This cover closes the back of a robot's torso, and the robot's computer has no other way to lose its heat. Datum: the waist axis and the torso's underside.

- Frame: flat rim 76 behind the axis, 246 wide and 328 high with sloping shoulders. A soft gasket is held at 2 mm by a seal washer round each screw.
- Threads in the frame: M4 at (±78, 13), (±81, 29) and (±62, 312); M3 at (±109, 100), (±109, 186) and (±108, 298).
- Computer: 100 by 87 by 42, 40 W, middle at height 242, M3 threads 56 by 72 apart on its cooling face.
- Panel parts: two 16 mm buttons at (-72, 186) and (-72, 222), a 16 mm socket at (72, 186), a 12 mm vent at (0, 60).
- Water jets and dust; no fan. 100 a year.

The 40 W decides the material. A plastic cover would trap the heat, so I cast this one in A356, with fins on the outside, and paint it.

The computer is screwed flat to a milled seat, where the wall is 4 instead of 3. Eight fins, 14 high and 14 apart, stand behind it and beyond. They add about 0.04 m² to the 0.05 of the cover's flat back; its sloping sides, about 0.04 more, lie farther from the heat and are left out. At 10 W/m²K the rise is 40 / (10 × 0.09) = 44 K, against about 80 without fins. That is too hot to touch in summer: in air of 35 °C the metal reaches 79 °C, and metal burns a hand within a second from about 65 °C. The stop button's head is only 10 from the nearest fin. So a yellow hot-surface sign is stuck under that button, in a recess 0.4 deep that keeps water jets off its edges. I also ask the computer's designer to have it cut back before the metal passes 65 °C, which in such air means 10 × 0.09 × 30 = 27 W. The full 40 W then lasts only up to air of 65 - 44 = 21 °C. To hold it at 35 °C the cover would need 40 / (10 × 30) = 0.133 m², so fins 29 high instead of 14, and those would keep a palm off the stop button. The lead engineer has to choose: a slower computer in warm air, or higher fins and the stop button elsewhere. All this has to be tested in summer air. The fins run upright, so air rises between them, and the computer's screws come through the gaps. Their four holes go right through the wall, where water jets would get in, so I have the heads bedded in silicone sealant, fresh each time the computer has been off.

The body is a tray 26 deep, drawn straight off its core. Fins and posts taper by 1° a side, because parallel sides would stick in the mould. A fin is 2 thick at its tip and 2.5 at its root. Its rim is milled flat at 78, for the gasket. Thick posts carry the twelve cover screws, so the rim is pressed evenly. Buttons and socket sit beside the fins.

CAD program (build123d, mm):

```python
"""Back cover."""

import math
from collections import namedtuple
from functools import cache
from build123d import *

TORSO_HEIGHT = 328
WALL = 3  # castings
STOCK = 1  # on cast faces that are machined
DRAFT = math.tan(math.radians(1))  # a side, so that fins and posts leave the mould
LEAD = 0.5  # lead-in chamfers
PITCH = {2: 0.4, 2.5: 0.45, 3: 0.5, 4: 0.7, 5: 0.8, 6: 1}
CLEARANCE = {2: 2.4, 2.5: 2.9, 3: 3.4, 4: 4.5, 5: 5.5, 6: 6.6}
COUNTERBORE = {2: 4.5, 2.5: 5, 3: 6.5, 4: 8, 5: 10, 6: 11}
HEADS = {  # across, high
    "ISO4762": {2: (3.8, 2), 2.5: (4.5, 2.5), 3: (5.5, 3), 4: (7, 4), 5: (8.5, 5), 6: (10, 6)},
    "ISO7380": {3: (5.7, 1.65), 4: (7.6, 2.2), 5: (9.5, 2.75), 6: (10.5, 3.3)},
    "ISO10642": {d: (2.24 * d, 0.62 * d) for d in PITCH},
}
CAP, BUTTON, SUNK = HEADS
SINK_RIM = 1  # a countersink runs on so far above its screw's head
X, Y, Z = Vector(1, 0, 0), Vector(0, 1, 0), Vector(0, 0, 1)
ADD = Mode.ADD
CUT = Mode.SUBTRACT
KEEP = Mode.INTERSECT
ORIGIN = Location()


def aim(at, way, across=None):
    """A place at a point, with its z along way and its x along across."""
    return Plane(Vector(at), x_dir=across, z_dir=Vector(way)).location


def outline(plane, points):
    """A sketch through corners (u, v) or (u, v, radius)."""
    corners = [Vector(*p[:2]) for p in points]
    runs = []
    for k, (p, here) in enumerate(zip(points, corners)):
        back, on = (corners[k - 1] - here).normalized(), (corners[(k + 1) % len(points)] - here).normalized()
        if len(p) < 3 or not p[2]:
            runs.append([here])
            continue
        half = math.radians(back.get_angle(on)) / 2
        reach, rise = p[2] / math.tan(half), p[2] / math.sin(half) - p[2]
        runs.append([here + back * reach, here + (back + on).normalized() * rise, here + on * reach])
    edges = []
    for run, following in zip(runs, runs[1:] + runs[:1]):
        if len(run) == 3:
            edges.append(Edge.make_three_point_arc(*run))
        if (following[0] - run[-1]).length > 1e-5:
            edges.append(Edge.make_line(run[-1], following[0]))
    return Face(Wire(edges)).moved(plane.location)


def oblong(u0, u1, v0, v1, r=0):
    return [(u0, v0, r), (u1, v0, r), (u1, v1, r), (u0, v1, r)]


def both_sides(points):
    """An outline from its right half."""
    return [*points, *((-p[0], *p[1:]) for p in reversed(points) if p[0])]


ALONG_X = Plane.YZ
ALONG_Y = Plane.XZ
ALONG_Z = Plane.XY


def pad(plane, points, start, end, mode=ADD):
    """Extrudes an outline between two values of the coordinate that its plane leaves out."""
    way = Y if plane is ALONG_Y else plane.z_dir
    return extrude(outline(plane, points).moved(Location(way * start)), end - start, dir=way, mode=mode)


def spin(profile, place=ORIGIN, mode=ADD):
    """Revolves a profile of (radius, z) about the z of a place."""
    return revolve(outline(Plane.XZ, profile).moved(place), Axis(place), mode=mode)


def post(d, start, end, place=ORIGIN, mode=ADD, draft=0):
    """d is its diameter at the place; with draft it thickens along z."""
    return spin([(0, start), (d / 2 + start * draft, start), (d / 2 + end * draft, end), (0, end)], place, mode)


Cut = namedtuple("Cut", "kind place size top bottom island", defaults=[0])
Screws = namedtuple("Screws", "standard d length grip places")
Casting = namedtuple("Casting", "form cores parting cuts")


def passed(screws, sunk=0, beyond=0.5):
    """Clearance holes, countersunk, or counterbored from so far above the head's seat."""
    d, deep = screws.d, -screws.grip - beyond
    holes = [Cut("sink" if screws.standard == SUNK else "drill", p, CLEARANCE[d], 0, deep) for p in screws.places]
    wide, floor = (round(HEADS[SUNK][d][0] + 2 * SINK_RIM), SINK_RIM - 0.1) if screws.standard == SUNK else (COUNTERBORE[d], 0)
    return [Cut("mill", p, wide, sunk, floor) for p in screws.places if sunk] + holes


def drilled_to(cut):
    """Where the full diameter of a tap drill or a reamer's drill ends."""
    return cut.bottom - (2.2 * PITCH[cut.size] if cut.kind == "tap" else 0.8)


def tool_room(cut):
    """What a cut takes away."""
    if cut.kind == "face":
        return Solid.make_box(900, 900, cut.top - cut.bottom, Plane((-450, -450, cut.bottom))).moved(cut.place)
    if cut.kind == "pocket":
        return Solid.extrude(outline(Plane.XY.offset(cut.bottom), cut.size), Z * (cut.top - cut.bottom)).moved(cut.place)
    if cut.kind == "window":
        (u0, v0, r), _, (u1, v1, _), _ = cut.size
        rims = [outline(Plane.XY.offset(z), oblong(u0 - k, u1 + k, v0 - k, v1 + k, r + k)).outer_wire() for z, k in ((cut.bottom, 0), (cut.top - 2 * LEAD, 0), (cut.top + 0.1, 2 * LEAD + 0.1))]
        return Solid.make_loft(rims, True).moved(cut.place)
    r, top, bottom = cut.size / 2, cut.top, cut.bottom
    profile = [(cut.island / 2, bottom), (r, bottom), (r, top), (cut.island / 2, top)]
    if cut.kind == "tap":
        core = r - PITCH[cut.size] / 2
        profile = [(0, drilled_to(cut) - 0.36 * core), (core, drilled_to(cut)), (core, bottom), (r, bottom), (r, top + 0.3), (0, top + 0.3)]
    elif cut.kind == "ream":
        profile = [(0, drilled_to(cut) - 0.36 * r), (r - 0.1, drilled_to(cut)), (r - 0.1, bottom), (r, bottom), (r, top + 0.3), (0, top + 0.3)]
    elif cut.kind == "sink":
        head = HEADS[SUNK][next(d for d in CLEARANCE if CLEARANCE[d] == cut.size)][0] / 2
        profile = [(0, bottom), (r, bottom), (r, top - head + r), (head + SINK_RIM, top + SINK_RIM), (0, top + SINK_RIM)]
    elif cut.kind == "bore":
        profile = [(0, bottom), (r, bottom), (r, top - LEAD), (r + LEAD + 0.1, top + 0.1), (0, top + 0.1)]
    return Solid.revolve(outline(Plane.XZ, profile), 360, Axis.Z).moved(cut.place)


def machine(cuts):
    """Takes the cuts off the part that is being built, the large ones first."""
    for kinds in (("face",), ("pocket",), ("mill",), ("bore", "window"), ("drill", "sink"), ("tap", "ream")):
        if rooms := [tool_room(cut) for cut in cuts if cut.kind in kinds]:
            add(rooms, mode=CUT)


def cast(casting):
    """Starts a part as a casting, and machines it."""
    add(casting.form)
    for core, _ in casting.cores:
        add(core, mode=CUT)
    machine(casting.cuts)


TORSO_HALF, TORSO_DEEP, FRAME_WALL, BASE_THICK = 123, 76, 4, 6
EAVES, RIDGE_HALF = 298, 58
COVER_GAP = 2
COVER_Y = TORSO_DEEP + COVER_GAP
BACK_Y = 104
HOIST_X = 108
COVER_SPOTS = [(s * x, z) for x, z in ((78, 13), (81, 29), (62, 312)) for s in (1, -1)]
BACK_SCREWS = Screws(CAP, 4, 12, WALL + COVER_GAP, [aim((x, COVER_Y + WALL, z), Y, X) for x, z in COVER_SPOTS])
SIDE_SPOTS = {end: [(s * x, z) for x, z in spots for s in (1, -1)] for end, spots in ((-1, ((109, 76), (109, 132), (109, 202), (95, 293))), (1, ((109, 100), (109, 186), (HOIST_X, EAVES))))}
BACK_SIDE_SCREWS = Screws(CAP, 3, 10, FRAME_WALL + COVER_GAP, [aim((x, COVER_Y + FRAME_WALL, z), Y, X) for x, z in SIDE_SPOTS[1]])  # they reach only 4 into the frame, because the robot's battery stands close behind its rim
CORNER_R = 14


def torso_outline(less=0):
    return both_sides([(TORSO_HALF - less, less * BASE_THICK / FRAME_WALL, CORNER_R - less), (TORSO_HALF - less, EAVES - 0.64 * less, 8 - less), (RIDGE_HALF - 0.22 * less, TORSO_HEIGHT - less, 12 - less)])


BACK_FACE = both_sides([(98, 34, 16), (98, 286, 6), (52, 306, 8)])


def tray(face, y, wall=0, land=0):
    """A cover's body, from the frame's outline to its face at y; with a wall, the room in it; with a land."""
    s = math.copysign(1, y)
    less = [(x - math.copysign(wall * 0.45, x), z + (wall if z < 100 else -wall) * 0.5, r - wall / 2) for x, z, r in face]
    rim = torso_outline(wall * 1.35)
    ends = [outline(Plane.XZ, points).moved(Pos(0, at)) for points, at in ((rim, s * (COVER_Y + land - 0.3 * bool(wall))), (less, y - s * wall))]
    with BuildPart() as part:
        loft(ends, ruled=True)
        if land:
            extrude(ends[0], land + STOCK + wall, dir=-Y * s)
    return part.part


COMPUTER_Z = 242
COMPUTER_SCREWS = Screws(SUNK, 3, 10, WALL + 1, [aim((x, BACK_Y, COMPUTER_Z + z), Y, X) for x in (-28, 28) for z in (-36, 36)])  # heads bedded in silicone sealant
SIGN = Cut("pocket", aim((-72, BACK_Y, 152), Y, X), [(0, -16, 2), (15, 10, 2), (-15, 10, 2)], 1, -0.4)  # for the hot-surface sign, under the stop button
PORTS = {name: (aim((x, BACK_Y, z), Y, X), d) for name, x, z, d in (("Stop button", -72, 186, 16), ("Power button", -72, 222, 16), ("Charging socket", 72, 186, 16), ("Vent", 0, 60, 12))}
FINS, FIN_PITCH, FIN = 8, 14, [(BACK_Y - 1, 100), (BACK_Y + 14, 118, 6), (BACK_Y + 14, 280, 6), (BACK_Y - 1, 298)]  # they shed the computer's 40 W


@cache
def back_casting():
    with BuildPart() as room:
        add(tray(BACK_FACE, BACK_Y, WALL, WALL))
        for x, z in COVER_SPOTS:
            post(14, -5, 50, aim((x, COVER_Y, z), Y), CUT, DRAFT)
        for x, z in SIDE_SPOTS[1]:
            post(12, -5, 50, aim((x, COVER_Y, z), Y), CUT, DRAFT)
        pad(ALONG_Y, oblong(-52, 52, COMPUTER_Z - 45, COMPUTER_Z + 45, 6), BACK_Y - WALL - 1 - STOCK, 130, CUT)
    seat = aim((0, BACK_Y - WALL - 1, COMPUTER_Z), -Y, X)
    cuts = [Cut("face", aim((0, COVER_Y, 0), -Y, X), 0, 5, 0), Cut("pocket", seat, oblong(-56, 56, -47, 47, 7), 3, 0), *passed(COMPUTER_SCREWS), SIGN, *(Cut("drill", p, d + 0.2, 0, -WALL - 0.5) for p, d in PORTS.values())]
    cuts += [cut for screws in (BACK_SCREWS, BACK_SIDE_SCREWS) for cut in passed(screws, 25, 0.5 - COVER_GAP)]
    with BuildPart() as form:
        add(tray(BACK_FACE, BACK_Y, 0, WALL))
        for x in ((k - (FINS - 1) / 2) * FIN_PITCH for k in range(FINS)):
            root, tip = 1 + 16 * DRAFT, 1 - DRAFT  # half thicknesses, just beyond the fin's two edges
            with BuildPart():
                pad(ALONG_X, FIN, x - 2, x + 2)
                pad(ALONG_Z, [(x - root, BACK_Y - 2), (x + root, BACK_Y - 2), (x + tip, BACK_Y + 15), (x - tip, BACK_Y + 15)], 90, 310, KEEP)
    return Casting(form.part, [(room.part, -Y)], Plane((0, COVER_Y - STOCK, 0), z_dir=Y), cuts)


casting = back_casting()

with BuildPart() as part:
    cast(casting)

result = part.part
```
